Three gears sit one behind another on nested shafts at a robot's elbow. The rearmost, wanted here, drives the innermost shaft and also supports the gear in front of it.

Requirements, with distances from the shaft's rear end:
- shaft Ø15 with a 5 × 5 × 36 key centred at 27; the gear slides on over the key;
- driving pinion: 47 teeth, module 2, 20°, from 13 to 33, centres 102 mm apart;
- rear bearing 25 × 42 × 9, from 0 to 9, in a housing wall whose inner face is at 11;
- front bearing 30 × 55 × 13, from 35 to 48, which carries the neighbouring gear; that gear's rear face is at 35;
- torque 12 N m, 30 at peak, both ways; about 3,000 rpm, in grease;
- 0.3 mm of backlash in the pair is harmless;
- 300 a year.

The centres leave 102 − 47 = 55 teeth, Ø114 over the tips. The teeth are 16 mm wide, from 15 to 31, so the 20 mm pinion overlaps them by 2 mm at each side.

Gear and both bearing seats are one piece, 48 mm long. That keeps the neighbour's bearing true to this gear's own, with no separate sleeve. Shoulders of Ø29 and Ø38 locate the inner rings and hold the disc 4 mm from the housing wall and 4 mm from the next gear.

The Ø15 bore has a keyway right through. At peak the key sees 30,000 / (7.5 × 2 × 31) = 65 MPa. Over the keyway's corners the smaller seat keeps 12.5 − √(9.8² + 2.5²) = 2.4 mm of steel.

I turn, broach and hob 16MnCr5, then case-harden it. Barrel finishing is enough for the flanks with this backlash, which saves tooth grinding. Bore and bearing seats are ground after hardening, because the bearings need their size and run-out.

The model, in CadQuery:

```python
"""J6 wheel. z runs forward along the shaft, whose rear end is at z = 99."""

import math
import cadquery as cq

SNUG = 0.012
EDGE = 0.5
BLIND_LEAD = 2  # on teeth and seats that meet out of sight
KEY = (5, 5, 3)  # DIN 6885-1: width, height, depth in the shaft
GEAR_ROOM = (110, 205)
SPUR_MODULE = 2
SPUR_FACE = 16
SHAFT_WHEEL = 55  # teeth
WHEEL_AT = {5: 134, 6: 114}
SHAFT, START = 15, 99  # diameter, from
PRESSURE, BACKLASH = math.radians(20), 0.07  # backlash of each gear, in modules


def polar(r, angle):
    return (r * math.cos(math.radians(angle)), r * math.sin(math.radians(angle)))


def disc(d, z0, z1):
    return cq.Workplane("XY", origin=(0, 0, z0)).circle(d / 2).extrude(z1 - z0)


def half_tooth(r, module, teeth, backlash):
    """Half the angle that an involute tooth spans at radius r."""
    base = module * teeth / 2 * math.cos(PRESSURE)
    roll = math.acos(min(base / r, 1))
    return (math.pi / 2 - backlash) / teeth + math.tan(PRESSURE) - PRESSURE - math.tan(roll) + roll


def toothed(module, teeth, backlash, z):
    """The outline that a hob leaves, with a tooth on +x: involute flanks over rolled root fillets."""
    pitch, corner = module * teeth / 2, 0.3 * module
    deep = 1.25 * module - corner
    aside = module * (math.pi / 4 - backlash / 2) + deep * math.tan(PRESSURE) + corner / math.cos(PRESSURE)
    root = []
    for lean in (0, 25, 45, 60, 70):
        along, reach = deep * math.tan(math.radians(lean)), 1 + corner * math.cos(math.radians(lean)) / deep
        x, y = pitch - deep * reach, -along * reach
        root.append((math.hypot(x, y), math.atan2(y, x) + (aside + along) / pitch))
    radii = [root[-1][0] + (pitch + module - root[-1][0]) * share for share in (0.2, 0.45, 0.7, 1)]
    flank = root + [(r, half_tooth(r, module, teeth, backlash)) for r in radii]

    def side_of(n, side):
        return [polar(r, 360 * n / teeth + side * math.degrees(a)) for r, a in flank]

    outline = cq.Workplane("XY", origin=(0, 0, z))
    for k in range(teeth):
        rise, fall, following = side_of(k, -1), side_of(k, 1), side_of(k + 1, -1)
        outline = outline.spline(rise).lineTo(*fall[-1]).spline(fall[::-1])
        if k < teeth - 1:
            outline = outline.lineTo(*following[0])
    return outline.close()


wheel_end = WHEEL_AT[6] + SPUR_FACE
end = WHEEL_AT[5] + 13
seat_end = GEAR_ROOM[0] - BLIND_LEAD

# the hub, in steps from the rear
rear_seat = disc(25 + SNUG, START, seat_end).edges("<Z").chamfer(EDGE)
rear_collar = disc(29, seat_end, WHEEL_AT[6]).edges("<Z").chamfer(EDGE)
front_collar = disc(38, wheel_end, WHEEL_AT[5]).edges(">Z").chamfer(EDGE)
front_seat = disc(30 + SNUG, WHEEL_AT[5], end).edges(">Z").chamfer(EDGE)

spur = toothed(SPUR_MODULE, SHAFT_WHEEL, BACKLASH, WHEEL_AT[6]).extrude(SPUR_FACE)

key_width, key_height, key_depth = KEY
keyway_top = SHAFT / 2 + key_height - key_depth + 0.3
keyway = cq.Workplane("XY", origin=(0, 0, START)).box(
    keyway_top, key_width, end - START, centered=(False, True, False)
)

result = (
    spur.union(rear_collar)
    .union(rear_seat)
    .union(front_collar)
    .union(front_seat)
    .cut(disc(SHAFT, START, end))
    .edges(cq.selectors.RadiusNthSelector(0))
    .chamfer(EDGE)
    .cut(keyway)
)
```
